- First gear of a servo, fixed for life on a bought motor's shaft.
- Shaft: 1.5 mm, knurled to 1.51 over its last 2.4 mm. Height 0 is where the knurl starts.
- Mate: 51 teeth, module 0.3, shift -0.4, at 9 mm centres, heights 0.8 to 1.9. The reduction is 5.67:1.
- 17 mN m at stall; about 25,000 rpm in grease.
- A fixed hole, 3.9 across, surrounds it, open only where the mate enters, with a ceiling at 2.7.
- The shop makes 1,500 a year and grinds no bore this small.

With 51 teeth opposite, 5.67:1 leaves nine. A shift of +0.4 strengthens their roots and matches the wheel's shift. The tips are 3.5 mm across, so 0.2 mm stays free all round in the fixed hole.

Between the 2.19 mm root circle and the 1.5 mm bore there is only 0.34 mm of steel, and the knurl stretches it. The pinion is therefore stainless 420 tempered back to 44 HRC, which gives up some hardness for a hub that bears the press fit. Tooth force is just 17 / 1.35 = 12.6 N.

It is 2.4 mm long, the whole knurl, for grip; that overlaps the wheel at both ends and stops 0.3 mm below the ceiling. The bore is reamed before hardening and has 0.15 mm lead-ins. The tips are 0.04 mm under nominal, for a wider land.

The model, in build123d:

```python
"""Motor pinion."""

from collections import namedtuple
from math import acos, cos, degrees, pi, radians, sin, tan
from build123d import *

LEAD_IN, THIN_LEAD_IN = 0.3, 0.15
Gear = namedtuple("Gear", "module teeth shift backlash topped", defaults=(0.01, 0))  # backlash: off the tooth's thickness; topped: off the tip diameter
PRESSURE_ANGLE = 20
MOTOR_PINION = Gear(0.3, 9, 0.4, topped=0.04)
MOTOR_PINION_H = 2.4
MOTOR_SHAFT_D = 1.5
UP = (Align.CENTER, Align.CENTER, Align.MIN)


def level(z):
    return Plane.XY.offset(z)


def sinks(places, d, z, way, size=LEAD_IN):
    """Chamfers at the mouths of holes that open upward (way 1) or downward (way -1)."""
    with BuildPart(mode=Mode.PRIVATE) as cones:
        with Locations(*[Location((x, y, z), (90 + 90 * way, 0, 0)) for x, y in places]):
            Cone(d / 2 + size, d / 2, size, align=UP)
    return cones.part


def end_break(d, z, way, size=LEAD_IN):
    """What a chamfer takes off the upper (way 1) or lower (way -1) end of a round or toothed piece."""
    with BuildPart(mode=Mode.PRIVATE) as cut:
        with BuildSketch(Plane.XZ):
            Polygon((d / 2 - 2 * size, z + way * size), (d / 2 + size, z - 2 * way * size), (d / 2 + size, z + way * size), align=None)
        revolve(axis=Axis.Z)
    return cut.part


def tip_d(gear):
    return gear.module * (gear.teeth + 2 + 2 * gear.shift) - gear.topped


def root_d(gear):
    return gear.module * (gear.teeth - 2.5 + 2 * gear.shift)


def flank(gear, tip):
    """Points (radius, half the tooth's angle) up one involute flank, from the root's fillet to that tip diameter."""
    pressure, pitch_r = radians(PRESSURE_ANGLE), gear.module * gear.teeth / 2
    base_r, root_r = pitch_r * cos(pressure), root_d(gear) / 2
    thickness = gear.module * (pi / 2 + 2 * gear.shift * tan(pressure)) - gear.backlash
    start = max(base_r, root_r + 0.4 * gear.module)
    points = []
    for r in (start + (tip / 2 - start) * k / 4 for k in range(5)):
        roll = acos(min(base_r / r, 1))
        points.append((r, thickness / (2 * pitch_r) + tan(pressure) - pressure - tan(roll) + roll))
    return points


def toothed(gear, tip=None):
    """The outline of a spur gear, with a tooth on +x."""
    rise, root_r, pitch = flank(gear, tip or tip_d(gear)), root_d(gear) / 2, 2 * pi / gear.teeth
    at = lambda r, angle: (r * cos(angle), r * sin(angle))
    (foot_r, foot), (tip_r, land) = rise[0], rise[-1]
    with BuildLine(mode=Mode.PRIVATE) as tooth:
        for side in (-1, 1):
            Spline(*[at(r, side * half) for r, half in rise])
        ThreePointArc(at(tip_r, -land), at(tip_r, 0), at(tip_r, land))
        ThreePointArc(at(foot_r, foot), at(root_r, pitch / 2), at(foot_r, pitch - foot))
    return Face(Wire([edge.rotate(Axis.Z, k * degrees(pitch)) for k in range(gear.teeth) for edge in tooth.edges()]))


def bore_lead_in(gear, bore):
    return LEAD_IN if root_d(gear) - bore > 4 * LEAD_IN else THIN_LEAD_IN


gear = MOTOR_PINION
length = MOTOR_PINION_H
bore = MOTOR_SHAFT_D
stub_d = None
stub = None

with BuildPart() as part:
    with BuildSketch():
        add(toothed(gear))
        Circle(bore / 2, mode=Mode.SUBTRACT)
    extrude(amount=length)
    if stub:
        with BuildSketch(level(stub[0])):
            Circle(tip_d(gear))
            Circle(stub_d / 2, mode=Mode.SUBTRACT)
        extrude(amount=stub[1] - stub[0], mode=Mode.SUBTRACT)
    for z, way in ((0, -1), (length, 1)):
        add(end_break(stub_d if stub and z in stub else tip_d(gear), z, way), mode=Mode.SUBTRACT)
        add(sinks([(0, 0)], bore, z, way, bore_lead_in(gear, bore)), mode=Mode.SUBTRACT)

result = part.part
```
